The wrist gear of a robot arm is driven by a belt, and its small input shaft needs a bearing housing on the side of the forearm. Let z = 0 be the forearm's flat side, level with the gear's back; z points outward.

Gear: 56 mm across, 40 mm pilot bore, six M3 threads on a 49 mm circle. Forearm: six M3 threads on a 66 mm circle, at the same angles, every 60° from 0°.

Shaft: 8 mm, in two 8 × 16 × 5 mm bearings side by side from z = 4.5 to 14.5. A 10 × 16 × 4 mm lip seal lies on the gear side of them, round a 10 mm collar of the shaft that ends at z = 4.5. The gear pulls or pushes the shaft along its axis, so the bearings must be held both ways. The pulley starts at z = 14.5 with a nose 10.4 mm across; its 26 mm flange begins at z = 16, and the belt pulls at z = 20.5.

The belt cover's bosses, 12 mm wide, stand round screws at 40.5 mm radius, at ±30°. Grease must stay away from the belt. Quantity: 300 a year.

Gear, bearings and forearm meet here, so one turned disc with a snout joins all three. It is 6061-T6, finished on the mill.

A 39.96 mm pilot, 1.5 mm high, centres it in the gear. The disc is 74 mm across and 5 mm thick and takes both rings of M3 screws. An O-ring groove in its gear face keeps the grease in. Two 14 mm scallops between the outer screws make room for the cover's bosses.

The snout is 24 mm across, with a 4 mm wall round the 15.99 mm bearing bore. It reaches z = 15.5 and ends in a 1 mm lip that stops the bearings outward. A 1.1 mm groove for a circlip, at z = 3.4 to 4.5, stops them inward, and the seal sits in the same bore behind it. The circlip must have inverted lugs, as those of a plain one would foul the shaft's collar.

The bearings lie close together, so the outer one carries (20.5 − 7) / 5 = 2.7 times the belt's pull. That is the price of a short snout.

The part in build123d (millimetres):

```python
"""J5 bearing housing."""

from dataclasses import dataclass
from math import cos, radians, sin, tan
from build123d import *

LEAD_IN = 0.5
SLIP = 0.04
K5 = 0.01  # interference of a bearing's ring, or its play where it slides
PITCH = {2: 0.4, 2.5: 0.45, 3: 0.5, 4: 0.7, 5: 0.8, 6: 1, 8: 1.25, 10: 1.5}
CLEAR = {2: 2.4, 2.5: 2.9, 3: 3.4, 4: 4.5, 5: 5.5, 6: 6.6, 8: 9}


def polar(r, angle, x=0, y=0):
    return (x + r * cos(radians(angle)), y + r * sin(radians(angle)))


def circle_of(pcd, count, first=0):
    return [polar(pcd / 2, first + 360 * k / count) for k in range(count)]


def corners(w, h, x=0, y=0):
    return [(x + i * w / 2, y + j * h / 2) for i, j in ((1, 1), (-1, 1), (-1, -1), (1, -1))]


GEAR14_TAPPED = circle_of(49, 6, 0)
GEAR14_PILOT = 40
PITCH_HOUSING_D = 74
PITCH_HOUSING_BOLTS = circle_of(66, 6, 0)
PITCH_BEARING_Z = 4.5
PITCH_PULLEY_Z = 14.5
PITCH_GROOVE_D = 16.8
PITCH_GROOVE_W = 1.1
PITCH_GROOVE_Z = PITCH_BEARING_Z - PITCH_GROOVE_W
BELT_NOSE_R = 40.5
BELT_NOSE_ANGLES = (30, -30)


def up(z, x=0, y=0):
    return Plane((x, y, z), (1, 0, 0), (0, 0, 1))


def down(z, x=0, y=0):
    return Plane((x, y, z), (1, 0, 0), (0, 0, -1))


def turned(plane, angle):
    return Plane(plane.location * Rot(0, 0, angle))


def outline(plane, points, r=0):
    """A polygon on the plane; a third number rounds that corner, r all the others."""
    area = sum(a[0] * b[1] - a[1] * b[0] for a, b in zip(points, [*points[1:], points[0]]))
    with BuildSketch() as sketch:
        Polygon(*[p[:2] for p in (points if area > 0 else points[::-1])], align=None)
        for x, y, *own in points:
            if radius := own[0] if own else r:
                fillet(sketch.vertices().sort_by_distance((x, y, 0))[0], radius)
    return plane * sketch.face()


def oblong(plane, w, h, r, x=0, y=0):
    return outline(plane, corners(w, h, x, y), r)


def disc(plane, d, x=0, y=0):
    return Face(Wire.make_circle(d / 2, Plane(plane.location * Pos(x, y))))


def rod(plane, d, start, end, spot=(0, 0), d_end=None):
    at = Plane(plane.location * Pos(*spot, start))
    return Solid.make_cylinder(d / 2, end - start, at) if d_end is None else Solid.make_cone(d / 2, d_end / 2, end - start, at)


@dataclass
class Bore:
    """A round seat below the plane, opened from a cored hole; one that fits has a lead-in."""
    name: str
    plane: Plane
    d: float
    depth: float
    cored: float = 0
    fit: bool = False

    def solids(self):
        lead = [rod(self.plane, self.d - 2, -LEAD_IN - 1, 0, d_end=self.d + 2 * LEAD_IN)] if self.fit else []
        return [rod(self.plane, self.d, -self.depth, 0), *lead]


@dataclass
class Holes:
    """Holes below the plane: "drill", "tap", "ream", or "flat" for counterbores and spot faces. jig: drilled in a jig, with a long drill."""
    name: str
    plane: Plane
    spots: list
    d: float
    depth: float
    kind: str = "drill"
    jig: bool = False

    @property
    def drill(self):
        """Diameter and full depth of the first drill."""
        if self.kind == "tap":
            return self.d - PITCH[self.d], self.depth + 2 * PITCH[self.d]
        return (self.d - 0.2, self.depth + (0 if self.jig else 1)) if self.kind == "ream" else (self.d, self.depth)

    def solids(self):
        d, depth = self.drill
        point = 0 if self.kind == "flat" else d / 2 / tan(radians(59 if self.jig else 70))
        steps = [(self.d / 2, -self.depth), (d / 2, -self.depth)] if d != self.d else []
        section = Face(Wire.make_polygon([(r, 0, z) for r, z in dict.fromkeys([(0, 0), (self.d / 2, 0), *steps, (d / 2, -depth), (0, -depth - point)])]))
        hole = Solid.revolve(section, 360, Axis.Z)
        return [hole.moved(self.plane.location * Pos(*spot)) for spot in self.spots]


@dataclass
class Groove:
    """An arc groove about the plane's origin."""
    name: str
    plane: Plane
    r: float
    width: float
    depth: float
    start: float = 0
    end: float = 360

    def solids(self):
        section = oblong(Plane.XZ, self.width, self.depth, 0, self.r, -self.depth / 2)
        arc = Solid.revolve(section, self.end - self.start, Axis.Z).moved(turned(self.plane, self.start).location)
        ends = [] if self.end - self.start == 360 else (self.start, self.end)
        return [arc, *(rod(self.plane, self.width, -self.depth, 0, polar(self.r, angle)) for angle in ends)]


def machine(features):
    """Takes the features out of the part that is being built."""
    for feature in features:
        tools = feature.solids()
        for tool in [tools] if isinstance(feature, Holes) else tools:
            add(tool, mode=Mode.SUBTRACT)


@dataclass
class Turned:
    """A turned shape along Z from start. outside and inside list each diameter with the z at which it ends; outer corners are chamfered, and mouths are radii at the ends of the bore."""
    start: float
    outside: list
    inside: list = ()
    edge: float = LEAD_IN
    mouths: tuple = (0, 0)

    def contour(self, steps, outward):
        """(diameter, z) along the outside (outward = 1) or the bore (-1)."""
        points, z = [], self.start
        for k, (d, end) in enumerate(steps):
            for at, way, other in ((z, 1, k - 1), (end, -1, k + 1)):
                drop = outward * (d - steps[other][0]) / 2 if 0 <= other < len(steps) else 1
                c = round(min(self.edge, drop / 2, (end - z) / 3), 1) if d and drop > 0.3 else 0
                points += [(d - outward * 2 * c, at), (d, at + way * c)][::way] if c else [(d, at)]
            z = end
        return points

    def section(self):
        outside, bore = ([(d / 2, z) for d, z in self.contour(*side)] for side in ((self.outside, 1), (self.inside or [(0, self.outside[-1][1])], -1)))
        for r in self.mouths:
            bore = ([(bore[1][0], bore[0][1], r)] + bore[2:] if r else bore)[::-1]
        return outline(Plane.XZ, outside + bore[::-1])


GEAR_CORD, GEAR_GROOVE = 1, (1.5, 0.8)
GEAR14_RING = 41


def gear14_groove(face):
    return Groove("O-ring", face, (GEAR14_RING + GEAR_CORD) / 2, *GEAR_GROOVE)


BEARING_HOUSING = Turned(-1.5, [(GEAR14_PILOT - SLIP, 0), (PITCH_HOUSING_D, 5), (24, PITCH_PULLEY_Z + 1)], [(16 - K5, PITCH_PULLEY_Z), (13.5, PITCH_PULLEY_Z + 1)])
BEARING_HOUSING_CUTS = [Holes("screw holes", up(5), GEAR14_TAPPED + PITCH_HOUSING_BOLTS, CLEAR[3], 5.5),
                        *(Bore("scallop for the belt cover", up(5, *polar(BELT_NOSE_R, angle)), 14, 5.5) for angle in BELT_NOSE_ANGLES), gear14_groove(down(0))]


def point(at, x=0, y=0, z=0):
    return [round(v, 3) for v in (at * Pos(x, y, z)).position]


def toward(at, x=0, y=0, z=1):
    return [round(v, 6) for v in (at * Pos(x, y, z)).position - at.position]


def end(copy, by, at, **more):
    return {"on": copy, "by": by, "at": point(at), "out": toward(at), "row": toward(at, 1, z=0), **more}


def lead(name, first, second, length, points=(), **more):
    return {"name": name, "ends": {"a": first, "b": second}, "runs": [["a", length, *points, "b"]], **more}


with BuildPart() as housing:
    revolve(BEARING_HOUSING.section())
    extrude(disc(up(PITCH_GROOVE_Z), PITCH_GROOVE_D), PITCH_GROOVE_W, mode=Mode.SUBTRACT)
    machine(BEARING_HOUSING_CUTS)

result = housing.part
```
